On a two-syringe pump, this block holds the barrels and anchors the drive screw. Datum: left face x 0, screw line y 0, deck z 0.
- Barrels of 5 to 30 mm lie along x at y ±32. Their flanges push on the left face with 334 N in total.
- Screw axis z 12.5: a flanged bearing, 16 × 5 mm with a 1.1 mm lip, at the left face; then a 6 mm pilot ending at x 22, with a 12 mm thrust bearing, washer and M6 nut, fitted from below. They pull left with 475 N.
- Two 6 mm guide rods at y ±48.5, z 27 enter 51.5 mm and must be locked.
- Four M4 screws from the deck: x 8 and 55.5, y ±36, sealed against spills by 6 × 1.5 mm O-rings.
- An M6 clamp stud enters from above at x 26, y 0.
- A future bracket needs M4 threads in both ends, x 8.5, z 17.
- Ethanol wiping. 1,000 a year.

The bores for screw and rods must line up, so I mill the block from solid 6061-T6 and cut these bores in one set-up. It is then anodised, with the fits masked. It measures 63.5 × 114 × 36 mm.

Each barrel gets a 90° vee, 13 mm deep. Its flanks seat barrels up to 36 mm, and a 1 mm chamfer at the left face clears the fillet under a glass flange.

A pocket of 27 × 32 mm from below gives access to the thrust bearing and nut. Between it and the bearing seat stands a 2.5 mm web, which takes the pull. Bending, as in a clamped plate, gives it about 3 × 475 / (2π × 2.5²) = 36 MPa. The pocket is 23.5 mm deep and leaves a 12.5 mm roof, enough thread for the M6 stud.

The rod seats are reamed 1 mm deeper than the rods enter, and two M4 set screws from above lock each rod. Seats 1.2 mm deep around the deck screws squeeze the O-rings by 20%.

The model, in build123d:

```python
"""Holder block."""

from math import radians, tan
from build123d import *

BLOCK_W = 114
BLOCK_H = 36
BEVEL = 2.5
HOLDER_L = 63.5
ROD_D = 6
ROD_Y = 48.5
ROD_Z = 27
RODS = [(-ROD_Y, ROD_Z), (ROD_Y, ROD_Z)]
ROD_IN_HOLDER = 51.5
SEAT_EXTRA = (1, 2)
SCREW_Z = 12.5
BEARING_D = 16
BEARING_W = 5
BEARING_SEAT = BEARING_D - 0.01  # M7
THRUST_X, THRUST_ROOM, THRUST_ROOM_H = 7.5, (27, 32, 5.5), 23.5
GLAND_H = 1.2
SEAL_SEAT = 9.5
RAIL_Y = 36
HOLDER_SCREWS = [(x, y) for x in (8, 55.5) for y in (-RAIL_Y, RAIL_Y)]
VEE_Y, VEE_DEPTH, VEE_BREAK = 32, 13, 1
ROD_LOCKS = [(x, y) for x in (10, 47) for y in (-ROD_Y, ROD_Y)]
HOLDER_HOLE = (8.5, 17)  # for the flange bracket of sister models
CLAMP_X = 26
KNOB_THREAD = 6
TAPPED = {3: (7, 9), 4: (10, 12.5), 6: (10, 13)}  # blind holes: depth of thread and of tap drill
TAP_DRILL, CLEAR = {2.5: 2.05, 3: 2.5, 4: 3.3, 6: 5}, {2.5: 2.9, 3: 3.4, 4: 4.5, 6: 6.6}
UP = (0, 0, 1)
DOWN = (0, 0, -1)
LEFT = (-1, 0, 0)
UNDER = (Align.CENTER, Align.CENTER, Align.MAX)


def at(x, y, z, way=UP):
    """A place whose z axis points the given way."""
    return Plane((x, y, z), z_dir=way).location


def rounded(corners):
    """A polygon; a third number rounds that corner."""
    with BuildSketch() as shape:
        Polygon(*[c[:2] for c in corners], align=None)
        for x, y, r in (c for c in corners if len(c) == 3):
            fillet(shape.vertices().sort_by_distance((x, y, 0))[0], r)
    return shape.sketch


def turned(profile):
    """A round body from its (radius, z) corners."""
    with BuildPart() as body:
        with BuildSketch(Plane.XZ):
            add(rounded(profile))
        revolve(axis=Axis.Z)
    return body.part


def blind_hole(d, drill, depth, drilled):
    """A hole that is tapped or reamed to d, with the drill's point below."""
    return turned([(0, 0), (0, -drilled - drill / 2 / tan(radians(70))), (drill / 2, -drilled), (drill / 2, -depth), (d / 2, -depth), (d / 2, 0)])


def tapped(d):
    return blind_hole(d, TAP_DRILL[d], *TAPPED[d])


def rod_seat(depth):
    return blind_hole(ROD_D, ROD_D - 0.2, *[depth + extra for extra in SEAT_EXTRA])


def sealed_hole():
    """A tapped hole under the seat of an O-ring."""
    with BuildPart() as hole:
        Cylinder(SEAL_SEAT / 2, GLAND_H, align=UNDER)
        add(Pos(0, 0, -GLAND_H) * tapped(4))
    return hole.part


def block_section(low, top):
    half = BLOCK_W / 2
    return rounded([(-half, low), (half, low), (half, top - BEVEL), (half - BEVEL, top), (BEVEL - half, top), (-half, top - BEVEL)])


def holder_section():
    with BuildSketch() as section:
        add(block_section(0, BLOCK_H))
        with Locations((-VEE_Y, BLOCK_H), (VEE_Y, BLOCK_H)):
            RegularPolygon(VEE_DEPTH, 4, mode=Mode.SUBTRACT)
    return section.sketch


with BuildPart() as block:
    with BuildSketch(Plane.YZ):
        add(holder_section())
    extrude(amount=HOLDER_L)
    chamfer(block.faces().sort_by(Axis.X)[0].edges(), VEE_BREAK)
    with BuildSketch(), Locations((THRUST_X + THRUST_ROOM[0] / 2, 0)):
        RectangleRounded(*THRUST_ROOM)
    extrude(amount=THRUST_ROOM_H, mode=Mode.SUBTRACT)
    with Locations(at(0, 0, SCREW_Z, LEFT)):
        CounterBoreHole(BEARING_D / 2 - 0.25, BEARING_SEAT / 2, BEARING_W - 0.5, BEARING_W)
        Hole(CLEAR[6] / 2, THRUST_X)
    with Locations(*[at(0, y, z, LEFT) for y, z in RODS]):
        add(rod_seat(ROD_IN_HOLDER), mode=Mode.SUBTRACT)
    with Locations(*[(x, y, BLOCK_H) for x, y in ROD_LOCKS]):
        Hole(2, BLOCK_H - ROD_Z)
    with Locations((CLAMP_X, 0)):
        Hole(KNOB_THREAD / 2)
    with Locations(*[at(x, y, 0, DOWN) for x, y in HOLDER_SCREWS]):
        add(sealed_hole(), mode=Mode.SUBTRACT)
    with Locations(*[at(HOLDER_HOLE[0], s * BLOCK_W / 2, HOLDER_HOLE[1], (0, s, 0)) for s in (-1, 1)]):
        add(tapped(4), mode=Mode.SUBTRACT)

result = block.part
```
